This is the upper plate of a drone's motor mount; the motor hangs from a lower plate 40 mm beneath it. Positions are from the motor's axis, with x outward along the arm and y toward the controller.
- Two tube clamps and a guard bracket stand between the plates. Their M3 bolts are at (±43, ±18.5) and (56.4, ±20.5).
- The motor's four M4 screws have 7 mm heads. They are at (±20, ±20) on the lower plate, and go in and out from above.
- An M4 screw at (-43, 0) enters the inner clamp.
- A 120 g speed controller hangs under the plate, with M3 threads at (-27, 25) and (27, 25). Its cooling fins start at y = 34 and need free air from above.
- Low mass matters, and carbon fibre can't be cut here.
- 120 a year.

The motor's pull enters the lower plate, so this one mainly closes the frame and carries a 120 g controller. Phenolic laminate of 2 mm is enough for that. It is light and is routed flat in one go.

The outline is 114 mm long and 62 mm wide, tapered at both ends to follow the bolts. It stops at y = 31, so the controller's fins stay in open air. The controller's screws still keep 6 mm from their centres to that edge.

Four 8 mm holes over the motor's screws let the 7 mm heads pass. Two of those screws lie under the controller. Once it is off, the motor can be changed with the mount still bolted up. The clamp's M4 screw has a 4.5 mm hole, and all M3 holes are 3.4 mm. Corners are rounded to 5 mm.

CAD program (CadQuery, mm):

```python
"""Mount cover."""

import math
import cadquery as cq


def sin(degrees):
    return math.sin(math.radians(degrees))


def cos(degrees):
    return math.cos(math.radians(degrees))


def polar(radius, degrees, across=0):
    """The point at that radius and angle, shifted anticlockwise across the ray."""
    return (radius * cos(degrees) - across * sin(degrees), radius * sin(degrees) + across * cos(degrees))


SIDES = (-1, 1)
M3_CLEAR = 3.4
M4_CLEAR = 4.5
THIN = 2
CLAMP_BOLT = 18.5
MOUNT_CLAMP = 43
MOUNT_OUTLINE = [(-50, 24), (-28, 31), (48, 31), (64, 23)]
MOTOR_BOLTS = 40
MOTOR_ACCESS_D = 8
GUARD_SPREAD = 40
BRACKET_BOLTS = [polar(60, side * GUARD_SPREAD / 2) for side in SIDES]
ESC_Y = 31
ESC_SCREWS = [(-27, -6), (27, -6)]


def corners(width, length):
    return [(i * width / 2, j * length / 2) for i in SIDES for j in SIDES]


def both_sides(half):
    """A closed outline from the half that lies at +y."""
    return [(x, -y) for x, y in half] + half[::-1]


MOUNT_BOLT_POINTS = corners(2 * MOUNT_CLAMP, 2 * CLAMP_BOLT) + BRACKET_BOLTS

result = (
    cq.Workplane("XY")
    .polyline(both_sides(MOUNT_OUTLINE))
    .close()
    .extrude(THIN)
    .edges("|Z")
    .fillet(5)
    .faces(">Z")
    .workplane(origin=(0, 0, THIN))
    .pushPoints(MOUNT_BOLT_POINTS)
    .hole(M3_CLEAR)
    .pushPoints(corners(MOTOR_BOLTS, MOTOR_BOLTS))
    .hole(MOTOR_ACCESS_D)
    .pushPoints([(-MOUNT_CLAMP, 0)])
    .hole(M4_CLEAR)
    .pushPoints([(x, ESC_Y + y) for x, y in ESC_SCREWS])
    .hole(M3_CLEAR)
)
```
